- The single upright of a welding positioner. A chassis slides up and down on it between jobs and is pinned at the chosen height.
- Datum: centre of the post's foot, which is welded on a flat base plate; x to the rear, z up.
- Socket in the chassis: its front and rear plates are tacked round their own post on 0.5 mm shims, which leaves 201 mm clear from front to rear for a post of 200. From side to side, liners and screws adjust to the post.
- The chassis' lower edge stands at z = 0, 75, 150, 225, 300 or 375 mm.
- Pin: 24.4 mm in diameter, runs from side to side at x = 0, 84 mm above the chassis' lower edge.
- At the lowest setting the chassis' top slopes from z = 607 at the post's front face to 618 at its rear face; the post should end about level with it. At the highest, at least 200 mm must stay in the socket.
- A 12 mm cap is welded into the top.
- Loads: 20 kN·m bending toward the front, 20 kN down through the pin.
- Greased, in grinding dust. 40 a year.

The socket asks for a 200 mm square outside, which leaves 0.5 mm a side. I take stock square tube in S355 with a 10 mm wall. Such tube may be 1.6 mm over or under size; the socket follows it, as its plates are set round their own post, and the two then stay together. Its section modulus is about 425 cm³, so 20 kN·m gives 47 MPa. The spare strength buys stiffness: over the 375 mm that stands free at the highest setting, the post bends by less than a thousandth of a radian.

It is sawn to 609 mm. At the lowest setting that ends 2 mm above the chassis' sloping top at the front face and 9 mm below it at the rear. At the highest it leaves 234 mm in the socket.

Six 25 mm holes go through both side walls, from 84 to 459 mm above the foot in steps of 75. They lie in the middle of the walls, on the neutral axis of the forward bending, so they hardly weaken it. The pin presses on two walls of 10 mm with 20,000 / (2 × 10 × 24.4) = 41 MPa, so the holes need no bushes.

The model, in OpenSCAD:

```openscad
// Post. Its foot is bevel-welded and dressed flush, so that the chassis can stand on the base plate. Its faces are left bare and greased.

$fn = 96;

HEIGHT_STEP = 75;
STEPS_DOWN = 2;
STEPS_UP = 3;
SHOE_T = 6;
WEB_H = 120;
BASE_T = 20;
POST_W = 200;
POST_WALL = 10;
POST_R = 25;
POST_L = 609;
FRAME_Z = SHOE_T + WEB_H;
BASE_Z = FRAME_Z + BASE_T;
PIN_Z = 380;
PIN_D = 25;

PIN_HOLES = [for (k = [-STEPS_DOWN : STEPS_UP]) PIN_Z + k * HEIGHT_STEP - BASE_Z];

module rounded_square(w, r) {
    offset(r = r)
        square(w - 2 * r, center = true);
}

module post() {
    difference() {
        linear_extrude(height = POST_L)
            difference() {
                rounded_square(POST_W, POST_R);
                rounded_square(POST_W - 2 * POST_WALL, POST_R - POST_WALL);
            }
        for (z = PIN_HOLES)
            translate([0, 0, z])
                rotate([90, 0, 0])
                    cylinder(d = PIN_D, h = 2 * POST_W, center = true);
    }
}

post();
```
